- One of two side pieces that join a pair of load rollers in a truck's leg, so that both rollers keep touching an uneven floor.
- Datum: the pivot in the middle, 42.5 mm over the floor.
- Pivot: a 20 mm pin in a bought dry bush, 23 mm outside and 8 mm long.
- Roller axles: 20 mm thick, 50 mm either side of the pivot at its height, each held by an M8 screw from outside.
- Load: 3 kN at the pivot, shared by the two axles.
- Motion: ±4°, at every floor joint.
- Room: 9 mm between the axles' ends and the leg's cheek, which has a 20 mm hole round the head of each axle's screw; heights from 17 to 77 mm over the floor.
- Dust and grit from the floor. 200 a year.

This is a short beam on a pivot, flat and thin, so I laser cut it from 8 mm S355. That matches the bush's length and leaves 1 mm of the room beside the cheek.

The plate is 140 × 42 mm with corners of 16 mm. Tilted by 4° it still stays above the leg's lower edge. Each axle puts 1.5 kN on a 50 mm arm, so the middle sees 75 N·m. With the 23 mm bush hole taken out, the section has 1,970 mm³ and the stress is 38 MPa. The bush runs at 3,000 / (20 × 8) = 19 MPa.

Only the bush seat is reamed, for the press fit. The two outer holes stay as cut, 9 mm for M8, because the screws clamp the axles' faces to the plate. Zinc plating protects it so near the floor.

CAD program (CadQuery, mm):

```python
"""Rocker, drawn lying flat: the pivot is at the origin, y points up in the truck, and z = 0 is the face on the axles' ends."""

import cadquery as cq

CLEAR = {3: 3.4, 4: 4.5, 5: 5.5, 6: 6.6, 8: 9, 10: 11}
ROLLER_PITCH = 100
ROCKER_L = 140
ROCKER_H = 42
ROCKER_T = 8
BUSH_D = 23
SIDES = (-1, 1)


rocker = (
    cq.Workplane("XY")
    .rect(ROCKER_L, ROCKER_H)
    .extrude(ROCKER_T)
    .edges("|Z")
    .fillet(16)
)
rocker = rocker.cut(cq.Workplane("XY").circle(BUSH_D / 2).extrude(ROCKER_T))
rocker = rocker.cut(
    cq.Workplane("XY")
    .pushPoints([(s * ROLLER_PITCH / 2, 0) for s in SIDES])
    .circle(CLEAR[8] / 2)
    .extrude(ROCKER_T)
)

result = rocker
```
